Each drawer of a delivery cart is locked by a spring bolt that drops from above, behind the drawer. This part is fixed to the drawer and catches the bolt. Datum: the bolt's axis, at the level of the drawer floor's underside; y forward, in mm.

- The bolt is 12 wide and 8 long, and its tip drops to 5 below the datum. Its front has a 7 mm bevel at 45°.
- The drawer's rear wall is at y 11.5. Its floor, 0.8 mm stainless sheet, runs forward from there.
- As the drawer shuts, the part must lift the bolt by its bevel and let it drop.
- One drawer can be pushed in 3.5 further while locked. A post stands at y -17.5.
- Side play of the drawer: up to 2 each way.
- A locked drawer may be tugged with 200 N.
- 1,500 a year.

A flat plate with a slot is enough: its rear edge rides up the bevel, and the slot then catches the bolt. The plate lies under the drawer's floor, so its top is level with the datum. The bevel reaches 2 mm above that, so the edge always meets the slope.

The slot is 18 x 15. It leaves 3 mm on each side of the bolt and 2.5 behind it. Ahead there are 4.5, so 1 mm remains when the drawer is pushed in by 3.5.

Behind the slot stands a bar 5 mm wide. In a plate 2 mm thick, a tug of 200 N bends it with about 72 MPa, well within 304. The plate ends at y -11.5, and 2.5 mm of room remains before the post with the drawer pushed in.

Forward it runs on to y 44.5, which gives 33 mm of overlap with the floor for spot welds. It is laser-cut and tumbled, with no bends, and one pattern serves every drawer.

The model, in CadQuery:

```python
"""Striker. Its origin lies on the bolt's axis, at the plate's underside, 2 below the datum. The bar behind the slot lifts the bolt by its bevel as the drawer shuts."""

import cadquery as cq

BOLT = (12, 8, 25)
STRIKER, STRIKER_BAR, BOLT_PLAY = (30, 56, 2), 5, (3, 2.5, 4.5)  # room in the striker's slot: beside the bolt, behind it and ahead of it


def oblong(width, length, thick, radius, y=0):
    return (
        cq.Workplane("XY")
        .center(0, y)
        .rect(width, length)
        .extrude(thick)
        .edges("|Z")
        .fillet(radius)
    )


(width, length, thick), (aside, behind, ahead) = STRIKER, BOLT_PLAY
striker = oblong(width, length, thick, 4, (length - BOLT[1]) / 2 - behind - STRIKER_BAR)
striker = striker.cut(oblong(BOLT[0] + 2 * aside, BOLT[1] + behind + ahead, thick, 1, (ahead - behind) / 2))

result = striker
```
